Design the handle by which a full French press is lifted and poured, for 200,000 a year. It fits on two steel tabs that stand out from a sleeve 97.8 mm across, 61.7 mm above and below the handle's middle. Each tab is a U lying open outward, 9 mm wide, 6 mm high and 14 mm long, bent from 0.91 mm strip to an outside radius of 1.8 mm. Its weld stands out up to 0.6 mm above and below the foot; at the sides it lies in the hollows of the bends, within the tab's width. An M2.5 screw sits in one leg, 9 mm from the sleeve, with a head of 4.5 mm diameter and 2.5 mm height that rests 4.5 mm from the middle plane. The load is a 45 N jerk upward. Four fingers need 25 mm of depth over 80 mm, the back may reach 100 mm from the sleeve's axis, and the grip must stay comfortable beside a pot at 96 °C.

Polypropylene conducts little heat and moulds in one shot, with the parting in the middle plane. The mould needs slides as well: from the sleeve's side for the sockets, and from behind for the flute along the back, which is an undercut to both halves. The handle is 133 mm high and 14 mm wide. Its grip is 6 mm thick, bowed to a 215 mm radius, with its back 88.5 mm from the axis. That leaves 33.6 mm for fingers at the middle and about 30 mm at 40 mm above and below.

Each arm has a stepped socket. The mouth clears the weld; then comes a seat 0.08 mm tighter than the tab, without draft, so the legs bear along about 11 mm; beyond it a smaller core runs to 26 mm and keeps the arm from being solid. The price is a wall just under 1 mm at the mouth.

A 4.6 mm side hole lets the screw's head sit on the steel. The head pins the arm's wall and clamps no plastic. A flute 1.8 mm deep along the back evens out the grip's wall.

CAD program (OpenSCAD, mm):

```openscad
// Handle.

$fn = 96;

DRAFT = 1;
SLEEVE_D = 97.8;
HANDLE_H = 133;
HANDLE_W = 14;
HANDLE_OUT = 88.5;
ARM_H = 9.3;
ARM_SLOPE = 3;
GRIP_T = 6;
GRIP_R = 215;
CORNER_R = 5.5;
CROOK_R = 3.5;
EDGE_R = 1.3;
FLUTE_R = 8;
FLUTE_DEEP = 1.8;  // hollow along the back of the grip, which keeps its wall even
TAB_T = 0.91;
TAB_W = 9;
TAB_L = 14;
TAB_H = 6;
TAB_IN = 4.5;
TAB_HOLE = 9;
TAB_TIGHT = 0.08;  // of the legs in their seat
WELD_ROOM = 0.6;   // above and below the foot, and half as much at each side
SOCKET_H = 3.6;
SOCKET_L = 26;     // cores the arm out beyond the seat
SCREW_HEAD = 4.5;
HEAD_HOLE = SCREW_HEAD + 0.1;
TABS_Z = [for (way = [-1, 1]) way * (HANDLE_H / 2 - ARM_H + TAB_IN)];  // from the middle of the handle

GRIP_STEPS = 60;
CORNER_STEPS = 16;
EDGE_STEPS = 10;

root = SLEEVE_D / 2 - 1;
top = HANDLE_H / 2;
fall = (HANDLE_OUT - root) * tan(ARM_SLOPE);
slope = atan(fall / (HANDLE_OUT + 1 - root));

function reverse(list) = [for (i = [len(list) - 1 : -1 : 0]) list[i]];

// Bowed outline, open at the root: along the upper arm, round the corner, down the grip and back.
// rise is the height of the arm at the root; inset shrinks the outline.
function bow(out, rise, slope, corner, inset) =
    let (
        mid = out - GRIP_R,
        reach = GRIP_R - corner,
        start = 90 - slope,
        end = start - acos(((root - mid) * sin(slope) + rise * cos(slope) - corner) / reach),
        centre = [mid + reach * cos(end), reach * sin(end)],
        arm = [
            [root, rise - inset / cos(slope)],
            for (i = [0 : CORNER_STEPS])
                let (a = start + (end - start) * i / CORNER_STEPS)
                centre + (corner - inset) * [cos(a), sin(a)]
        ],
        grip = [
            for (i = [1 : GRIP_STEPS - 1])
                let (a = end * (1 - 2 * i / GRIP_STEPS))
                [mid + (GRIP_R - inset) * cos(a), (GRIP_R - inset) * sin(a)]
        ]
    )
    concat(arm, grip, [for (p = reverse(arm)) [p[0], -p[1]]]);

// Side view of the handle, with its walls moved in by inset
function side(inset) = concat(
    bow(HANDLE_OUT, top, slope, CORNER_R, inset),
    reverse(bow(HANDLE_OUT - GRIP_T, top - ARM_H, 0, CROOK_R, -inset))
);

// Drafted both ways from the middle, with rounded edges
module body() {
    edge_y = HANDLE_W / 2 - EDGE_R;
    edge_in = edge_y * tan(DRAFT) + EDGE_R / cos(DRAFT);
    edge = [
        for (i = [0 : EDGE_STEPS])
            let (a = DRAFT + (90 - DRAFT) * i / EDGE_STEPS)
            [edge_y + EDGE_R * sin(a), edge_in - EDGE_R * cos(a)]
    ];
    layers = concat([for (e = reverse(edge)) [-e[0], e[1]]], [[0, 0]], edge);  // [y, inset]
    n = len(side(0));
    last = (len(layers) - 1) * n;

    polyhedron(
        points = [for (l = layers) for (p = side(l[1])) [p[0], l[0], p[1]]],
        faces = [
            [for (i = [0 : n - 1]) i],
            [for (i = [n - 1 : -1 : 0]) last + i],
            for (j = [0 : len(layers) - 2])
                for (i = [0 : n - 1])
                    let (a = j * n + i, b = j * n + (i + 1) % n)
                    each [[b, a, a + n], [b, a + n, b + n]]
        ],
        convexity = 6
    );
}

module flute() {
    translate([HANDLE_OUT - GRIP_R, 0, 0])
        rotate([90, 0, 0])
            rotate(-20)
                rotate_extrude(angle = 40, $fn = 720)
                    translate([GRIP_R + FLUTE_R - FLUTE_DEEP, 0])
                        circle(r = FLUTE_R, $fn = 96);
}

module sleeve() {
    cylinder(d = SLEEVE_D, h = 2 * HANDLE_H, center = true, $fn = 360);
}

// In the end of an arm: room for the weld, the tab's seat, and a core beyond it.
module socket() {
    steps = [
        [TAB_W + WELD_ROOM, TAB_H + 2 * WELD_ROOM, 2 * TAB_T, DRAFT],
        [TAB_W - TAB_TIGHT, TAB_H - TAB_TIGHT, TAB_L + 0.5, 0],
        [TAB_W - 2 * TAB_T, SOCKET_H, SOCKET_L, DRAFT / 2]
    ];
    for (s = steps) {
        width = s[0];
        height = s[1];
        length = s[2] + 0.5;
        narrowing = 2 * length * tan(s[3]);
        translate([-0.5, 0, 0])
            rotate([90, 0, 90])
                linear_extrude(height = length, scale = [1 - narrowing / width, 1 - narrowing / height])
                    square([width, height], center = true);
    }
}

module head_hole() {
    rotate([-90, 0, 0])
        cylinder(d = HEAD_HOLE, h = HANDLE_W);
}

module handle() {
    difference() {
        body();
        flute();
        sleeve();
        for (z = TABS_Z) {
            translate([SLEEVE_D / 2, 0, z])
                socket();
            translate([SLEEVE_D / 2 + TAB_HOLE, 0, z])
                head_hole();
        }
    }
}

handle();
```
